The back of a toy robot's torso closes on the front shell at y = 10, with x across, y rearward and z up from the floor under the axle; the front's 5.2 mm screw posts end at (±41, -11, 91.5) and (±48, 0.5, 130), and its dowels, 5 across, reach y = 16 at (±26, 87). Between them the shells hold a ball-shaped head of radius 42.7 centred at (0, 8, 127), a 66 x 42 waist centred at y = 5 and topped at z = 82, and at (±57, 10, 108) the arms' 14 mm journals, drooping 20° outward, whose 19 mm flanges start 2.2 further in. A child may twist each arm with 0.34 N m or lift the 5 N toy by it, and spilt water must run out below a lead notch at z = 79.5; 200,000 are needed a year.

Everything this shell holds is split by the seam, so it can be one ABS moulding pulled straight back, with 1.6 mm walls. At the shoulders the wall is 1.9 mm, because the arms' flanges pull there.

The front's posts end well short of the seam. Screw wells 8 mm across therefore reach forward to them, 22 mm past the seam at the lower pair. Short 8 mm screws then do, and the visible front keeps short bosses that leave no sink marks.

Sockets of 5.5 mm take the dowels. The openings for head and waist leave at least 0.25 mm all round, and their edges lean at least 3° so that the mould shuts cleanly.

Two notches 3.6 mm wide, at x = ±24 in the lower edge, widen the gap behind the waist and drain spilt water.

The part in CadQuery (millimetres):

```python
"""Torso rear."""

import math
import cadquery as cq

SIDES = (1, -1)
Y, Z = cq.Vector(0, 1, 0), cq.Vector(0, 0, 1)
wall = 1.6
draft = 1
pin_draft = 0.6
shut_off_draft = 3  # on the edges of openings, where the mould's halves shut on each other
inside_r = wall / 2  # inside corners between walls, here also at the roots of wells and sockets
big_screw = dict(clear=2.9, boss=5.2, well=5.4, tube=8, floor=1.6)
boss_socket = 1
waist_size, waist_corner, waist_y, waist_top = (66, 42), 16, 5, 82
spine_y = 10
shoulder_x, shoulder_z, shoulder_droop = 57, 108, 20
chest_rows = [
    (0, 31, 32, 7, 38.5, 2.9, 2.1), (8, 31.3, 32, 7, 39.3, 2.8, 2.1), (16, 33.3, 32, 7, 41.8, 2.7, 2.1), (24, 35.3, 32, 7, 43.2, 2.7, 2.1),
    (32, 36.4, 32, 6, 42.6, 3, 2.05), (39.5, 35.4, 31.8, 5, 40.6, 3.1, 2.05), (46, 32, 30, 4, 37.8, 3, 2.05), (51, 27.8, 26.6, 3, 34, 2.85, 2.05),
    (54.8, 23.6, 22.7, 2, 29.3, 2.5, 2.05), (57.6, 18.5, 18.6, 1, 22.5, 2.2, 2.05)]
back_depth = 0.85  # of the front's
collar_reach, collar_z, collar_r = 46, 131.5, 39.5
ridge_outline, ridge_length = [(40.8, 133), (45.4, 144.2), (56.8, 140.2), (57.8, 127)], 6
waist_pin = (26, 87)
dowel_d = 5.2
torso_screws = [(41, -12, 91.5), (48, -0.5, 130)]  # where boss and well meet
drain_x, drain_width = 24, 3.6  # in the back's lower edge
head_y, head_z = 8, 127
helmet_r = 42.7
journal_d = 14
shoulder_wall = 1.9


def tan(angle):
    return math.tan(math.radians(angle))


def polar(r, angle):
    return r * math.cos(math.radians(angle)), r * math.sin(math.radians(angle))


def both(half):
    """The whole of a symmetric outline, from its +x half."""
    return [*half, *((-x, y) for x, y in half[::-1] if x)]


def box_outline(x0, x1, y0, y1):
    return [(x0, y0), (x1, y0), (x1, y1), (x0, y1)]


def grown(outline, by):
    """An outline with its sides moved outward, with mitred corners."""
    area = sum(a[0] * b[1] - a[1] * b[0] for a, b in zip(outline, outline[1:] + outline[:1]))
    by = math.copysign(1, area) * by
    spots, moved = [cq.Vector(x, y, 0) for x, y in outline], []
    for k, spot in enumerate(spots):
        a = (spot - spots[k - 1]).normalized().cross(Z)
        b = (spots[(k + 1) % len(spots)] - spot).normalized().cross(Z)
        corner = spot + (a + b) * (by / (1 + a.dot(b)))
        moved.append((corner.x, corner.y))
    return moved


def prism(axis, outline, start, end, taper, radius=0):
    """An outline seen along the y or z axis, drawn from start to end; it shrinks by taper on the way."""
    wires = []
    for at, inset in [(start, 0), (end, abs(end - start) * tan(taper))]:
        points = [cq.Vector(u, at, v) if axis == "y" else cq.Vector(u, v, at) for u, v in grown(outline, -inset)]
        face = cq.Face.makeFromWires(cq.Wire.makePolygon(points, close=True))
        if radius:
            face = face.fillet2D(radius, face.Vertices())
        wires.append(face.outerWire())
    return cq.Solid.makeLoft(wires, True)


def pin(at, d, length, widen):
    """A round pin along y, d across at its start, that widens by an angle."""
    return cq.Solid.makeCone(d / 2, d / 2 + length * tan(widen), length, cq.Vector(*at), Y)


def pair(shape):
    """A feature of the left side, with its mirror image."""
    return [shape, shape.mirror("YZ")]


def twins(places):
    return [(side * x, *rest) for x, *rest in places for side in SIDES]


def arch(plane, low, high, peak, depth, full_low, full_high, past):
    """Half a shell's section: from low to high along the seam, deepest at peak, with draft. It runs past the seam."""
    points = []
    for end, n, steps in ((low, full_low, range(1, 8)), (high, full_high, range(8, 0, -1))):
        for step in steps:
            along, out = polar(1, 90 * step / 8)
            r = (abs(along) ** n + out**n) ** (-1 / n)
            points.append((peak + (end - peak) * r * along * (1 - 0.03 * r * out), depth * r * out))
    spots = [plane.toWorldCoords(p) for p in [(low - 0.05, -past), *points, (high + 0.05, -past)]]
    curve = cq.Edge.makeSpline(spots, parameters=[float(k) for k in range(len(spots))])
    return cq.Wire.assembleEdges([curve, cq.Edge.makeLine(spots[-1], spots[0])])


def well_hole(at, screw, length=60):
    """Socket, clearance hole and well for a screw, from the boss outward."""
    floor = boss_socket + screw["floor"]
    socket, clear, well = screw["boss"] / 2 + 0.15, screw["clear"] / 2, screw["well"] / 2
    profile = [(0, -1), (socket, -1), (socket, boss_socket), (clear, boss_socket), (clear, floor), (well, floor), (well + length * tan(pin_draft), floor + length), (0, floor + length)]
    return cq.Workplane("XY", origin=at).polyline(profile).close().revolve(360, (0, 0), (0, 1))


shoulder = cq.Location((shoulder_x, spine_y, shoulder_z), (0, 1, 0), shoulder_droop)  # the left one; x runs out along its axis


def chest(inset=0):
    """The skin of the torso's back, or a surface that far inside it."""
    rows = [(-x, *rest) for x, *rest in chest_rows[:0:-1]] + chest_rows
    rows = [(*row[:4], row[4] * back_depth, *row[5:]) for row in rows]
    sections = []
    for k, (x, below, above, drop, depth, full_below, full_above) in enumerate(rows):
        a, b = rows[max(k - 1, 0)], rows[min(k + 1, len(rows) - 1)]
        thinner = [inset * math.hypot(1, (b[i] - a[i]) / (b[0] - a[0])) for i in (1, 2, 4)]
        up_z, up_x = polar(1, shoulder_droop * x / shoulder_x)
        up = cq.Vector(up_x, 0, up_z)
        plane = cq.Plane((x, spine_y, shoulder_z), up, up.cross(Y))
        sections.append(arch(plane, thinner[0] - below, above - thinner[1], -drop, depth - thinner[2], full_below, full_above, 1.5 + inset / 2))
    return cq.Solid.makeLoft(sections)


def torso_body(inset=0):
    """The chest with its shoulder ridges, less the collar's bowl and the flats for the arms."""
    ridge = prism("y", grown(ridge_outline, 0.5 - inset), spine_y - (1.2 + inset / 2), spine_y + ridge_length - inset, 3, 2.2 - inset)
    flat = -inset * shoulder_wall / wall
    arm_flat = (
        cq.Workplane("XY", origin=(0, 0, -40))
        .polyline([(flat, -5), (flat, 0), (flat - 45 * tan(draft), 45), (20, 45), (20, -5)])
        .close()
        .extrude(80)
        .val()
        .moved(shoulder)
    )
    bowl = cq.Workplane(cq.Plane((0, spine_y + collar_reach, collar_z), (1, 0, -1), (0, 1, 0))).sphere(collar_r + inset).val()
    return chest(inset).fuse(*pair(ridge)).cut(bowl, *pair(arm_flat)).Solids()[0]


def torso_room(inset=wall):
    """The room in the torso's back, rounded behind the collar's rim."""
    room = torso_body(inset)
    rim = max(room.Edges(), key=lambda edge: edge.Length())
    return room.fillet(inside_r, [rim])


def head_socket():
    """A ball round the helmet, which opens toward the torso's seam in two flat cones."""
    r, seam = helmet_r + 0.25, spine_y - head_y
    front, rear = polar(r, -shut_off_draft), polar(r, 3 * shut_off_draft)
    return (
        cq.Workplane("ZY", origin=(0, head_y, head_z))
        .moveTo(0, -r)
        .threePointArc(polar(r, -45), front)
        .lineTo(front[0] + (seam - front[1]) * tan(shut_off_draft), seam)
        .lineTo(*rear)
        .threePointArc(polar(r, 50), (0, r))
        .close()
        .revolve(360, (0, 0), (0, 1))
    )


def waist_socket():
    """Round the waist, with the drains. Its sides lean out toward the torso's seam."""
    width, depth = waist_size
    play, straight = 0.25, depth / 2 - waist_corner
    half, front = width / 2 + play, waist_y - straight - 2
    lean = tan(shut_off_draft)
    outline = grown(box_outline(-width / 2, width / 2, waist_y - depth / 2, waist_y + depth / 2), play)
    waist = prism("z", outline, waist_top + play, 60, -draft, waist_corner + play)
    sides = both([(half - 0.2, front - 1), (half + 0.05, front), (half + 0.05 + (spine_y - front) * lean, spine_y), (half - 0.2, spine_y + 3)])
    drain = prism("y", box_outline(drain_x - drain_width / 2, drain_x + drain_width / 2, 61, 80), 27.5, spine_y + 5, -shut_off_draft)
    return waist.fuse(prism("z", sides, waist_top + play, 60, -draft)).fuse(*pair(drain))


def waist_ribs(start, end):
    """Under the dowels and their sockets. They stand up to 0.5 above the waist and come to rest on it when the head is pushed, which spares the waist's lugs that the dowels pass through."""
    x, z = waist_pin
    return pair(prism("y", box_outline(x - 0.5, x + 0.5, waist_top + 0.5, z - 2), start, end, -pin_draft))


screws = twins(torso_screws)
mouths = [(x, spine_y, z) for x, z in twins([waist_pin])]
tubes = [pin(at, big_screw["tube"], 60, pin_draft) for at in screws]
stubs = [pin(at, dowel_d + 2.4, 45, pin_draft) for at in mouths]

# the room, less the wells and sockets that stand in it, with their roots rounded
room = torso_room()
hollow = cq.Workplane(obj=room.cut(*tubes, *stubs))
roots = [
    edge
    for x, _, z in screws + mouths
    for edge in hollow.edges(cq.selectors.BoxSelector((x - 5, spine_y + 1, z - 5), (x + 5, 60, z + 5), boundingbox=True)).vals()
]
hollow = hollow.newObject(roots).fillet(inside_r).val().cut(*waist_ribs(spine_y + 4, 50))

shell = cq.Workplane(obj=torso_body()).cut(hollow)
for at in mouths:
    shell = shell.cut(room.intersect(pin(at, dowel_d + 0.3, 45, -0.5)))
shell = shell.cut(cq.Solid.makeBox(240, 90, 290, cq.Vector(-120, spine_y - 90, -90)))
for at in screws:
    shell = shell.union(pin(at, big_screw["tube"], spine_y + 1 - at[1], pin_draft))

# openings for the head, the waist and the shoulders' journals
shell = shell.cut(head_socket()).cut(waist_socket())
journal = cq.Solid.makeCylinder((journal_d + 0.3) / 2, 8, cq.Vector(-4, 0, 0), cq.Vector(1, 0, 0)).moved(shoulder)
for hole in pair(journal):
    shell = shell.cut(hole)
for at in screws:
    shell = shell.cut(well_hole(at, big_screw))

result = shell
```
